A small 48 V circuit board lies at the bottom of a round pocket in an aluminium tool flange. Its underside has solder joints and copper that must not touch the metal.

Sizes, from the pocket's axis:
- Pocket: 56 mm across, flat floor. In the middle a well, 41 mm across, is 3 mm deeper and takes the tall solder joints.
- Board: 54 mm across, 1.6 mm thick.
- Two M2.5 screws, 6 mm long, hold the board. Their threads are in the floor, 5 mm deep, on a 47 mm circle at 22.5° and 202.5°.

The flange swings with the arm and vibrates. One per arm, 200 a year.

Only the floor's outer ring can touch the board, so the insulator is a flat ring under the board's edge. Its 40 mm bore overhangs the well by 0.5 mm all round and covers the metal corner. Its 55 mm outside reaches 0.5 mm past the board and drops into the pocket with the same play.

One millimetre of acetal is plenty for 48 V and stiff enough to give the board a flat seat under its screws. It leaves each screw 6 - 1.6 - 1 = 3.4 mm of thread.

Two 2.9 mm holes let the screws pass, and they also keep the ring in place when the arm swings.

The shape is flat, so it is cut from sheet. At 200 a year no tool is needed.

CAD program (FreeCAD, mm):

```python
"""Board insulator."""

import FreeCAD as App
import Part
from FreeCAD import Vector
import math

CLEAR = {2: 2.4, 2.5: 2.9, 3: 3.4, 4: 4.5, 5: 5.5, 6: 6.6, 8: 9}
TOOL_WELL_D = 41
TOOL_BOARD_D = 54
TOOL_BOARD_PCD = 47
INSULATOR_T = 1


def ring(bore, outside, z0, z1):
    base = Vector(0, 0, z0)
    outer = Part.makeCylinder(outside / 2, z1 - z0, base)
    return outer.cut(Part.makeCylinder(bore / 2, z1 - z0, base))


def circle_of(pcd, count, z=0, phase=0):
    angles = [math.radians(phase + 360 * k / count) for k in range(count)]
    return [Vector(pcd / 2 * math.cos(a), pcd / 2 * math.sin(a), z) for a in angles]


TOOL_BOARD_SCREWS = circle_of(TOOL_BOARD_PCD, 2, 0, 22.5)

insulator = ring(TOOL_WELL_D - 1, TOOL_BOARD_D + 1, 0, INSULATOR_T)
for seat in TOOL_BOARD_SCREWS:
    insulator = insulator.cut(Part.makeCylinder(CLEAR[2.5] / 2, INSULATOR_T, seat))

result = insulator
Part.show(result)
```
